Joint wanted between an upright post, 25 mm in diameter, and a level rod, 20 mm in diameter, that carries a wax head. The two axes cross at right angles, 32 mm apart. A technician must be able to free height and swivel on the post without losing the tilt on the rod, and the other way round.

Take 60 N for the head. Its weight hangs up to 111 mm along the rod from the post, with its centre at most 90 mm below the rod, and it may be tilted to 45°.

As a safety stop, a fixed bolt with a 10 mm hexagon head stands under the joint, 22 mm from the post's axis, on the rod's side. The joint is set up to 18° off the bolt and swivels 45° each way from there. The bolt must meet solid metal at any swivel, so up to 63° off the block's middle line. Both shafts are steel and must not be scored. Four a year.

Two independent settings call for two separate grips in one block. It is milled from 6061, softer than the steel shafts, and anodised. The anodic film is harder than the rod's steel, so both bores are reamed to size after anodising and stay bare.

The block is 90 × 44 × 38 mm. A 25 mm bore runs upright and a 20 mm bore crosses it 32 mm away, leaving 9.5 mm between them. Each end has its own 2 mm slit and M6 screw. The slits lie at right angles, so loosening one leaves the other tight.

With about 5,000 N in a screw and friction of 0.1, a bore holds 2 × 0.1 × 5,000 = 1,000 N. On the rod's 10 mm radius that is 10 N m. The head at 45° needs 60 × 0.09 × 0.7 = 3.8 N m.

The 44 mm width comes from the stop bolt: at 63° its centre lies 22 × 0.89 = 19.6 mm off the block's middle line, inside the 22 mm half width. The head's edge then stands out by up to 3.4 mm, but over three quarters of its face still meets solid metal.

The part in FreeCAD (millimetres):

```python
"""Cross clamp."""

import FreeCAD as App
import Part
from FreeCAD import Vector

O, X, Y, Z = Vector(0, 0, 0), Vector(1, 0, 0), Vector(0, 1, 0), Vector(0, 0, 1)
CLEAR = {3: 3.4, 4: 4.5, 5: 5.5, 6: 6.6, 8: 9}

POST_D = 25
CLAMP_H = 38
CLAMP_W = 44
CLAMP_X = (-30, 60)
SLIT = 2
PINCH_X, EDGE_R = (-21, 51), 2
ROD_X = 32
ROD_D = 20


def bore(at, along, side, d, length):
    """A through bore with a 0.5 mm chamfer at both mouths, its profile drawn towards side."""
    r, c = d / 2, 0.5
    profile = [(0, 0), (r + c, 0), (r, c), (r, length - c), (r + c, length), (0, length), (0, 0)]
    outline = Part.makePolygon([at + side * u + along * v for u, v in profile])
    return Part.Face(outline).revolve(at, along, 360)


def pinch(at, along, width):
    """A clamp screw's hole: tapped right through, then opened out as far as the slit."""
    return [
        Part.makeCylinder(6 / 2, width, at, along),
        Part.makeCylinder(CLEAR[6] / 2, width / 2, at, along),
    ]


POST_BORE = bore(Z * (-CLAMP_H / 2), Z, -X, POST_D, CLAMP_H)
ROD_BORE = bore(Vector(ROD_X, -CLAMP_W / 2, 0), Y, X, ROD_D, CLAMP_W)
POST_PINCH = pinch(Vector(PINCH_X[0], -CLAMP_W / 2, 0), Y, CLAMP_W)
ROD_PINCH = pinch(Vector(PINCH_X[1], 0, CLAMP_H / 2), -Z, CLAMP_H)


def block(xs, ys, zs):
    return Part.makeBox(xs[1] - xs[0], ys[1] - ys[0], zs[1] - zs[0], Vector(xs[0], ys[0], zs[0]))


def both(half, middle=0):
    return (middle - half, middle + half)


def plate(xs, ys, zs, r):
    """A block whose upright edges are round."""
    body = block(xs, ys, zs)
    upright = [e for e in body.Edges if e.BoundBox.ZLength > (zs[1] - zs[0]) / 2]
    return body.makeFillet(r, upright)


clamp = plate(CLAMP_X, both(CLAMP_W / 2), both(CLAMP_H / 2), EDGE_R)
for hole in [POST_BORE, ROD_BORE] + POST_PINCH + ROD_PINCH:
    clamp = clamp.cut(hole)
clamp = clamp.cut(block((CLAMP_X[0], 0), both(SLIT / 2), both(CLAMP_H / 2)))
clamp = clamp.cut(block((ROD_X, CLAMP_X[1]), both(CLAMP_W / 2), both(SLIT / 2)))

result = clamp
Part.show(result)
```
